Background: on a leg exerciser, the foot support is set to the length of the lower leg by two sliding members, one on each side. Design one; measure from the ankle axis toward the knee.

- It slides in a 16.4 mm rail and a 16.1 mm collar. The collar is squeezed by hand to lock it, and must not dent it.
- A fixed 4 mm pin points up from below, its tip 1.2 mm inside a 16 mm circle. It must end the travel when it is 91 mm and 254 mm from the ankle axis.
- Behind 290 mm the rail is obstructed.
- The foot's block has a 16.1 mm blind bore that ends 10 mm beyond the ankle axis. An M6 stud crosses it on that axis, and a 4 mm pin 12 mm behind.
- Foot and support put 15 N on each member, up to 260 mm beyond the collar.
- It is handled and wiped daily; 4,000 a year.

Locking decides the wall. A slot right through would let the collar close the tube, so the pin runs in a blind groove 1.5 mm deep. In a 16 x 2.5 mm tube that leaves 1 mm of metal under the pin, and the collar presses on a closed ring.

The groove is 4.4 mm wide and 167 mm long, from 89 to 256 mm behind the ankle axis. Its ends stop the 4 mm pin at 91 and 254 mm. The tube runs on to 266 mm, so the groove ends in full metal and the rail's obstruction stays clear.

Strength is no issue: 15 N x 260 mm = 3.9 N m, on about 260 mm³ at the groove, is 15 MPa.

At the foot end the tube fills the block's bore to 10 mm past the axis. A 6.5 mm cross hole passes the stud, and a 4 mm one takes the pin. Stainless 304, sawn, milled, drilled and polished, slides without a coating to wear off.

The model, in CadQuery:

```python
"""Calf slide. The origin lies on the ankle axis; X points away from the knee, so places toward the knee are negative, and Z points up."""

import cadquery as cq

SLIDE_D = 16
BLOCK_AT = 256
ANKLE_AT = 418
LEG_WALL, LEG_GROOVE = 2.5, 1.5  # the stop pin's groove is blind, so the collar presses on a closed ring
CALF_TRAVEL = (-82, 81)
STOP_D = 4
STOP_SLOT = 4.4
SLIDE_L, SLIDE_NOSE = 266, 10  # calf slide, behind and beyond the ankle
BLOCK_PIN = -11
ANKLE_PIN = -12


def stop_slot(pin, travel):
    """Middle and overall length of the slot in which a stop pin runs."""
    return pin + sum(travel) / 2, abs(travel[1] - travel[0]) + STOP_D


SLIDE_SLOT = stop_slot(BLOCK_AT + BLOCK_PIN - ANKLE_AT, [-end for end in CALF_TRAVEL])
SLIDE_HOLES = [(0, 6.5), (ANKLE_PIN, STOP_D)]  # place from the ankle, diameter

middle, length = SLIDE_SLOT
slide = (
    cq.Workplane("YZ", origin=(-SLIDE_L, 0, 0))
    .circle(SLIDE_D / 2)
    .circle(SLIDE_D / 2 - LEG_WALL)
    .extrude(SLIDE_L + SLIDE_NOSE)
)
for x, diameter in SLIDE_HOLES:
    slide = slide.cut(cq.Workplane("XZ").center(x, 0).circle(diameter / 2).extrude(SLIDE_D, both=True))

groove = (
    cq.Workplane("XY", origin=(middle, 0, LEG_GROOVE - SLIDE_D / 2))
    .slot2D(length, STOP_SLOT)
    .extrude(-SLIDE_D / 2)
)

result = slide.cut(groove)
```
